- Closes the right end, seen from the chamber, of an air shower's side cabinet and carries the main switch. 100 a year.
- Heights are from the site floor, depths from the chamber face, setbacks from the cabinet's end face.
- Bottom plate at 40 mm, top plate at 2078.8; the cabinet is 380 deep.
- The outer skin begins at setback 58, with a flange 22 deep.
- A door jamb is packed off the chamber face; its 4.2 mm tapping screws are at setback 48, heights 175, 1025 and 1875.
- A removable strip's rim, at setback 61, rests at depth 24.7. Header and sill have flanges in that plane, down to 1908 and up to 140.
- Switch: 22 mm bush at depth 85, height 1800; M4 screws at 59/1774 and 111/1826.
- Loads: 350 N upward at the top edge when craned; 60 N from the door jamb.
- Wiped with isopropanol.

One folded sheet can be end face, jamb backing and panel seat together, so I make the wall a lipped channel, 2038.8 mm high, in 1.52 mm DX51D. At 100 a year, laser and press brake need no tooling of their own. The zinc protects welded laps that the later powder coat cannot reach.

Both returns are 58 mm wide, which brings the rear one to the skin. It ends in a 22 mm lip that lies against the skin's flange for spot welding. The front one gives the jamb screws flat metal at 48; their 3.3 mm pilots are drilled through the jamb once the door frame stands square.

The front lip steps back 24.7 mm and turns out by 14, so the strip's rim has 11 mm to rest on. This seat runs only from 214 to 1904 mm, because the header's flange comes down to 1908 in the same plane.

The switch needs a 22.3 mm hole for its bush and two of 4.5 mm for its screws.

The part in build123d (millimetres):

```python
"""Mains wall, drawn upside down: z runs downward from its mid-height, 1059.4 above the site floor; x is the setback and y the depth."""

from build123d import *

LIGHT = 1.21
SHEET = 1.52
STOUT = 1.9
TUBE = 38.1
CLEAR = {3: 3.4, 4: 4.5, 5: 5.5, 6: 6.6, 8: 9, 10: 11}
TAPPING_PILOT = 3.3
BUTTON_HOLE = 22.3
HEIGHT = 2080
CABINET = 380
FLOOR, CEILING = TUBE + STOUT, 2010  # FLOOR is that of the cabinets
WALL_TOP = HEIGHT - LIGHT
WALL_H, WALL_MID = WALL_TOP - FLOOR, (WALL_TOP + FLOOR) / 2
RETURN, LIP = 58, 22
LONG_R = 3  # inside radius of the long folds
STANDOFF_L, FLANGE_STANDOFF_L = 25, 5
SEAT = LIGHT + STANDOFF_L - SHEET
WALL_SEAT_W, WALL_SEAT_L = 14, 1690  # the flange of a wall that a side strip sits on
ISOLATOR_AT = (85, 1800)
PANEL_EDGE = SEAT + SHEET - FLANGE_STANDOFF_L
STRIP_EDGE = PANEL_EDGE - LIGHT
DOOR_MID = (CEILING + FLOOR) / 2
FIXING_Y = 48
JAMB_FIXINGS = (-850, 0, 850)
ISOLATOR_SCREWS = [(-26, -26), (26, 26)]


def at_x(x):
    """Sketch plane with axes y, z."""
    return Plane.YZ.offset(x)


def at_y(y):
    """Sketch plane with axes x, z; it faces -y."""
    return Plane.XZ.offset(-y)


def middle(span):
    return (span[0] + span[1]) / 2


def length(span):
    return span[1] - span[0]


def folded(points, t, radii=None):
    """Section of a folded sheet. The points lie on one face with the metal to their left; inside radii are t unless given."""
    near = [Vector(p) for p in points]
    normals = [Vector(a.Y - b.Y, b.X - a.X).normalized() for a, b in zip(near, near[1:])]
    corners = list(zip(normals, normals[1:]))
    far = [near[0] + normals[0] * t, *(p + (a + b) * (t / (1 + a.dot(b))) for p, (a, b) in zip(near[1:], corners)), near[-1] + normals[-1] * t]
    bends = [(r, a.cross(b).Z > 0) for r, (a, b) in zip(radii or [t] * len(corners), corners)]
    with BuildSketch() as section:
        with BuildLine():
            FilletPolyline(*near, radius=[r + t * left for r, left in bends])
            FilletPolyline(*far, radius=[r + t * (not left) for r, left in bends])
            Line(near[0], far[0])
            Line(near[-1], far[-1])
        make_face()
    face = section.face()
    return face if face.normal_at().Z > 0 else -face


def prism(plane, section, amount, both=False, mode=Mode.ADD):
    """Extrudes a section from a plane into the part being built."""
    extrude(plane * section, amount=amount, dir=plane.z_dir, both=both, mode=mode)


def holes(plane, points, d, reach=4):
    """Round holes that run so far to each side of a plane."""
    with BuildSketch(plane) as sketch:
        with Locations(*points):
            Circle(d / 2)
    extrude(sketch.sketch, amount=reach, both=True, mode=Mode.SUBTRACT)


def block(xs, ys, zs, mode=Mode.ADD):
    """A block between two values on each axis."""
    with Locations((middle(xs), middle(ys), middle(zs))):
        Box(abs(length(xs)), abs(length(ys)), abs(length(zs)), mode=mode)


def notch(xs, ys, zs):
    block(xs, ys, zs, Mode.SUBTRACT)


def wall_channel():
    """The lipped channel that forms each end of a cabinet; the inner lip turns out into a seat for the side strip."""
    line = [(RETURN, CABINET - LIP), (RETURN, CABINET), (0, CABINET), (0, 0), (RETURN, 0), (RETURN, SEAT), (RETURN + WALL_SEAT_W, SEAT)]
    prism(Plane.XY, folded(line, SHEET, [LONG_R] * 5), WALL_H / 2, both=True)
    for s in (-1, 1):
        notch((RETURN / 2, 2 * RETURN), (STRIP_EDGE, 2 * SEAT), (s * WALL_SEAT_L / 2, s * WALL_H / 2))


def jamb_pilots(way):
    """They are drilled through the jamb once the frame stands square."""
    holes(at_y(0), [(FIXING_Y, way * (DOOR_MID + z - WALL_MID)) for z in JAMB_FIXINGS], TAPPING_PILOT)


def make_end_wall():
    with BuildPart() as wall:
        wall_channel()
        jamb_pilots(-1)
    return wall.part


y, z = ISOLATOR_AT[0], WALL_MID - ISOLATOR_AT[1]
with BuildPart() as wall:
    add(make_end_wall())
    holes(at_x(0), [(y, z)], BUTTON_HOLE)
    holes(at_x(0), [(y + u, z - v) for u, v in ISOLATOR_SCREWS], CLEAR[4])

result = wall.part
```
